This board is the top of a small classroom robot. It holds the display, lamps, obstacle sensors and a plug-in head, and pupils press toy bricks onto it.

Millimetres from the board's centre, nose toward −y:
- Three posts below, M2 screws: (±16.7, −27.8), (0, 27.5)
- Brick pins 4.8 across: (±4, −36), (36, ±4), (−36, ±4)
- Display leads, 0.5: eight at 2.5 about x = ±10.1, in rows at y = 0.5 and 15.5
- Lamp leads, 0.5: four at 1.8 about (±22.8, −22.8), rows turned ±2°
- Sensor leads, 0.5: ±0.85 and ±3.35 from (±28.5, −16.8), rows turned ±43°
- Cable pins, 0.64: nine at 2.5 about (0, 22)
- Head socket pins, 0.64: four at 2.54 about x = 0, rows at y = −13.79 and −16.33
- Load: 50 N down at any brick hole
- Room: 100 mm square
- 10,000 a year

Nearly everything here is soldered, so the deck is a circuit board: FR4, 1.6 mm thick, drilled and routed. A plain disc 85 mm across leaves 3.8 mm of board outside the brick holes and has no corner to catch.

Brick holes are 4.9 mm for the 4.8 mm pins, so a brick pushes in by hand.

The hard case is 50 N on a side hole. That point lies up to 27.7 mm outside the line through two posts, so the moment is about 1,385 N·mm. Across the 83 mm of board on that line the stress is 39 MPa. If only a third of the width worked it would be near 120 MPa, which FR4 still bears. The far post is then pulled with about 43 N, so all three are screwed and none merely rests.

Post holes are 2.2 mm. Leads of 0.5 mm get 0.8 mm holes and square 0.64 mm pins get 1.0.

The model, in build123d:

```python
"""Upper deck."""

from build123d import *

DECK_D, BOARD_T = 85, 1.6
WHEEL_D = 34
AXLE_Z = WHEEL_D / 2
MOTOR_H = 10
POST_L = 30
LOWER_Z = AXLE_Z + MOTOR_H / 2
LOWER_TOP = LOWER_Z + BOARD_T
UPPER_Z = LOWER_TOP + POST_L
UPPER_TOP = UPPER_Z + BOARD_T
M2_CLEAR = 2.2
BRICK_D = 4.9
BRICK_PITCH = 8
BRICK_OUT = 4.5 * BRICK_PITCH  # all six holes lie on one grid
PITCH = 2.54  # pin headers
LEAD_HOLE = 0.8
PIN_HOLE = 1


def both(x, y):
    return [(x, y), (-x, y)]


def row(count, pitch):
    return [(k - (count - 1) / 2) * pitch for k in range(count)]


def spots(place, points):
    """Where points of a part's own xy plane lie once it is placed."""
    return [tuple((place * Pos(x, y)).position)[:2] for x, y in points]


POSTS = [*both(16.7, -27.8), (0, 27.5)]
BRICK_HOLES = [p for d in row(2, BRICK_PITCH) for p in ((d, -BRICK_OUT), *both(BRICK_OUT, d))]
FACE_Y = -17.6
SOCKET_ROW_Y = FACE_Y + 1.5 * PITCH
SOCKET_PINS = [(x, y) for y in (0, -PITCH) for x in row(4, PITCH)]
MATRIX_W = 20.2
MATRIX_Y = 8
DOT_PITCH = 2.5
MATRIX_PINS = [(x * side, -7.5 * side) for side in (1, -1) for x in row(8, DOT_PITCH)]
LAMP_X = 22.8
LAMP_Y = -22.8
LAMP_SPLAY = 2
LAMP_PINS = [(x, 0) for x in row(4, 1.8)]
SENSOR_EYES = 4.2
SENSOR_PINS = [(eye + d, 0) for eye in row(2, SENSOR_EYES) for d in row(2, 2.5)]
OBSTACLE_X, OBSTACLE_Y, OBSTACLE_ANGLE = 28.5, -16.8, 43
CABLE_HEADER, CABLE_Y = (9, 2.5, 24.9, 5.7, 7), 22  # JST XH
OVER = Rot(0, 180, 0)


def header_pins(header):
    return [(x, 0) for x in row(*header[:2])]


SOCKET = Pos(0, SOCKET_ROW_Y, UPPER_TOP)
MATRICES = [Pos(x, y, UPPER_TOP) for x, y in both(MATRIX_W / 2, MATRIX_Y)]
LAMPS = [Pos(s * LAMP_X, LAMP_Y, UPPER_TOP) * Rot(0, 0, s * LAMP_SPLAY) for s in (1, -1)]
OBSTACLE_SENSORS = [Pos(s * OBSTACLE_X, OBSTACLE_Y, UPPER_Z) * Rot(0, 0, s * OBSTACLE_ANGLE) * OVER for s in (1, -1)]
CABLE_HEADERS = [Pos(0, CABLE_Y, LOWER_TOP), Pos(0, CABLE_Y, UPPER_Z) * OVER]
UPPER_LEAD_HOLES = [
    (LEAD_HOLE, [p for places, pins in ((OBSTACLE_SENSORS, SENSOR_PINS), (LAMPS, LAMP_PINS), (MATRICES, MATRIX_PINS)) for place in places for p in spots(place, pins)]),
    (PIN_HOLE, spots(CABLE_HEADERS[1], header_pins(CABLE_HEADER)) + spots(SOCKET, SOCKET_PINS))]


def upper_outline():
    with BuildSketch() as outline:
        Circle(DECK_D / 2)
    return outline.sketch


outline = upper_outline()
holes = [(M2_CLEAR, POSTS), (BRICK_D, BRICK_HOLES), *UPPER_LEAD_HOLES]

with BuildPart() as bare:
    extrude(outline, BOARD_T, dir=(0, 0, 1))
    with BuildSketch():
        for d, places in holes:
            with Locations(*places):
                Circle(d / 2)
    extrude(amount=BOARD_T, mode=Mode.SUBTRACT)

result = bare.part
```
